- Job: hold down a sliding stop block in the base of a robot arm, and come off easily when the block is serviced.
- Datum: centre of a flat pocket floor. x points to the block, y along its slide.
- Pocket: 29 mm (x) × 97 mm (y), corners R6, open above. Its floor ends at x = 7, where the block's groove begins.
- Threads in the floor: M10, 22 mm deep, at x = −3, y = −28, 0 and 28.
- Block: its runner lies from x = 7.5 to 13.5, with its top 0.3 mm below the floor. It is 48 mm long and slides ±35 mm, and in a crash up to 29 mm further. An upright face of the block passes at x = 14.5.
- Load: the runner's trailing end lifts with 11 kN at the drive's peak torque, and about 43 kN in a rare crash, after which parts are inspected.
- Indoors, coolant mist.
- 400 a year.

A plain bar does this: it lies on the pocket floor and reaches over the runner. I saw it from 28 × 16 mm flat bar in 42CrMo4, quenched and tempered to a yield point of at least 650 MPa, 84 mm long, so only the ends and three holes need work. Paint keeps the coolant mist from rusting it.

Centred in the pocket, the bar ends at x = 14. It covers the runner's full 6 mm and clears the upright face by 0.5 mm. At either end of the slide, 31 mm of the runner is still under it, and 2 mm after the longest crash.

The 11 mm holes match the M10 threads and sit 3 mm behind the bar's middle. The lift acts 13.5 mm ahead of them. The 11 kN bears on one end of the runner, so I count half the section through the holes: 11 000 × 13.5 / (25.5 × 16² / 6) = 136 MPa, under 650.

A crash at 43 kN brings about four times that: 43 000 × 13.5 / (25.5 × 16² / 6) = 534 MPa, still under 650. Plain S235 wouldn't hold the block: fully yielded, the half section would bear only 25.5 × 16² / 4 × 235 / 13.5 = 28 kN.

The bar pries on its back edge, 11 mm behind the screws, so a crash pulls them with 43 × 24.5 / 11 = 96 kN in all. They must be M10 × 35 of class 12.9, with a proof load of 56 kN each. But three aren't enough: in the longest crash the runner's lifting end gets to y = 40, outside the last screw, which then takes nearly all the pull and breaks at 71 kN. The 2 mm of runner still under the bar would be crushed too, at 43 000 / (2 × 6) = 3600 MPa.

So the bar must still grow to 120 mm, with six of these screws at y = ±10, ±30 and ±50. Then 20 mm of the runner stays covered. Even if only the last three screws share the pull, the outermost gets 96 / 3 + 96 × 10 / 40 = 56 kN, just its proof load. Half the section through the holes is then 27 mm wide: 43 000 × 13.5 / (27 × 16² / 6) = 504 MPa, under 650. After a crash the bar and all its screws are replaced.

The brief's pocket and threads don't take the longer bar, so it and the base must change together. I ask the base's designer for a pocket 133 mm long, and for six M10 threads, 22 mm deep, at x = −3 and the same y as those screws, in place of the three. The raised part of the casting round the pocket is 120 mm long, and must grow to 156 mm to keep its end walls. None of this is in the model yet: it has the 84 mm bar with three holes, which fits the base and holds the block at the drive's peak torque, but not in the longest crash.

The part in FreeCAD (millimetres):

```python
"""Dog keeper."""

import FreeCAD as App
import Part
from FreeCAD import Vector

KEEPER = (28, 84, 16)  # 42CrMo4, quenched and tempered to a yield point of at least 650 MPa
KEEPER_SCREWS = [(-3, y) for y in (-28, 0, 28)]
CLEAR = {3: 3.4, 4: 4.5, 5: 5.5, 6: 6.6, 8: 9, 10: 11, 12: 13.5}

length, width, height = KEEPER
keeper = Part.makeBox(length, width, height, Vector(-length / 2, -width / 2, 0))
holes = [Part.makeCylinder(CLEAR[10] / 2, height + 2, Vector(x, y, -1)) for x, y in KEEPER_SCREWS]

result = keeper.cut(holes)
Part.show(result)
```
